- 12,000 a year, for a fuse switch hung on three busbars. The part carries 630 A from the lowest bar to one pole's upper contact jaw.
- Datum: x from the pole's centreline, y up from mid-fuse, z forward from the base's front edge.
- Jaw: foot 28 x 36 mm, centred at y = 59.5 on plane z = -55.5. It has a 9 mm bolt hole, and 5.2 mm holes 12 mm above and below.
- Busbar: front face z = -93, top edge y = -48, 20 or 30 mm high.
- Clamp: at x = -29, y = -60, pressing with 3 Nm / (0.15 x 6 mm) = 3.3 kN. Its hook straddles the part, 37 mm wide inside, with its top edge at y = -36.
- Middle and top bars: same plane, the middle one's lower edge down to y = -18, the top one at y = 42 to 72; keep 8 mm away from both.
- Plastic base floor: rear face z = -55.5, free up to y = 102 between x = -53 and 26, but for fins 2.2 mm thick at y = ±33.5, from x = 2 outwards. Below y = -38 it steps back to z = -63.
- Base's bosses for 4.8 mm screws: at x = ±9, y = 91, ending at z = -55.5, and at x = -29, y = -84, ending at z = -88.
- Limits: 10 W and 0.6 kg.
- Indoors, up to 55 °C.

Loss and mass set the section. In copper 36 x 5 mm, the 160 mm path loses 630² x 0.021 x 0.16 / 180 = 7.4 W. At 3 mm thick it would lose 12 W; at 10 mm it would weigh about 0.8 kg. The 36 mm width also fits inside the hook with 0.5 mm each side.

A progressive die blanks and bends the strap, which is then tinned for its bolted and clamped joints. The inner bend radius is 5 mm, one thickness. The head widens to 65 mm to lead the current sideways to the clamp. It lies 32.5 mm in front of the top bar. The strap then runs 32.5 mm in front of the middle bar and steps back below it. This step clears the hook by 1.5 mm and the middle bar by over 13 mm.

Two screw holes lie above the jaw and one countersunk hole below the busbar, so none narrows the current path. Two half-sheared pegs, 5 mm across and 1.5 mm high, keep the jaw from turning as its bolt is tightened.

CAD program (CadQuery, mm):

```python
"""Bottom strap."""

import cadquery as cq

M8_CLEAR = 9
FIX_HOLE = 5.5
SINK = 11
BARS = (60, 0, -60)
BAR_FACE = -93
LANES = (26, 0, -29)  # each clamp from its pole, so that the clamp screw's hex key passes the jaws
JAW_IN = 41.5
JAW_W = 36
JAW_Y = JAW_IN + JAW_W / 2
JAW_FOOT = -55.5
KEY_D, KEY_H, KEY_Y = 5, 1.5, 12
CU_W, CU_T, CU_R = 36, 5, 5  # 180 mm2
CU_BACK = JAW_FOOT - CU_T
HEAD_LOW, HEAD_TOP, HEAD_FIX, FIX_X, CRANK, FOOT_FIX, FOOT_END = 38, 100, 91, 9, 28, -24, -33

bar, lane, half = BARS[2], LANES[2], CU_W / 2

# The bent strip from the jaw back to the busbar
front, back = bar + CRANK + CU_T / 2, bar + CRANK - CU_T / 2
end = bar + FOOT_END
strip = (
    cq.Workplane("YZ", origin=(lane, 0, 0))
    .polyline([
        (HEAD_LOW, JAW_FOOT),
        (back, JAW_FOOT),
        (back, BAR_FACE + CU_T),
        (end, BAR_FACE + CU_T),
        (end, BAR_FACE),
        (front, BAR_FACE),
        (front, CU_BACK),
        (HEAD_LOW, CU_BACK),
    ])
    .close()
    .extrude(half, both=True)
)
for y, z, radius in [
    (back, JAW_FOOT, CU_R + CU_T),
    (front, CU_BACK, CU_R),
    (back, BAR_FACE + CU_T, CU_R),
    (front, BAR_FACE, CU_R + CU_T),
]:
    strip = strip.edges(cq.selectors.NearestToPointSelector((lane, y, z))).fillet(radius)

# The end that carries the jaw, with its holes
head = (
    cq.Workplane("XY", origin=(0, 0, JAW_FOOT))
    .polyline([
        (half, HEAD_LOW),
        (lane - half, HEAD_LOW),
        (lane - half, 68),
        (-half, HEAD_TOP),
        (half, HEAD_TOP),
    ])
    .close()
    .pushPoints([(0, JAW_Y)])
    .circle(M8_CLEAR / 2)
    .pushPoints([(FIX_X, HEAD_FIX), (-FIX_X, HEAD_FIX)])
    .circle(FIX_HOLE / 2)
    .extrude(-CU_T)
)

# The two pegs that line up the jaw on the strap, pushed out of the front of the sheet
keys = [(0, JAW_Y - KEY_Y), (0, JAW_Y + KEY_Y)]
pegs = cq.Workplane("XY", origin=(0, 0, JAW_FOOT)).pushPoints(keys).circle(KEY_D / 2).extrude(KEY_H)
dents = cq.Workplane("XY", origin=(0, 0, CU_BACK)).pushPoints(keys).circle(KEY_D / 2).extrude(KEY_H)

result = (
    strip.union(head)
    .union(pegs)
    .cut(dents)
    .faces("<Z")
    .workplane(origin=(lane, bar + FOOT_FIX, BAR_FACE))
    .cskHole(FIX_HOLE, SINK, 90, depth=CU_T)
)
```
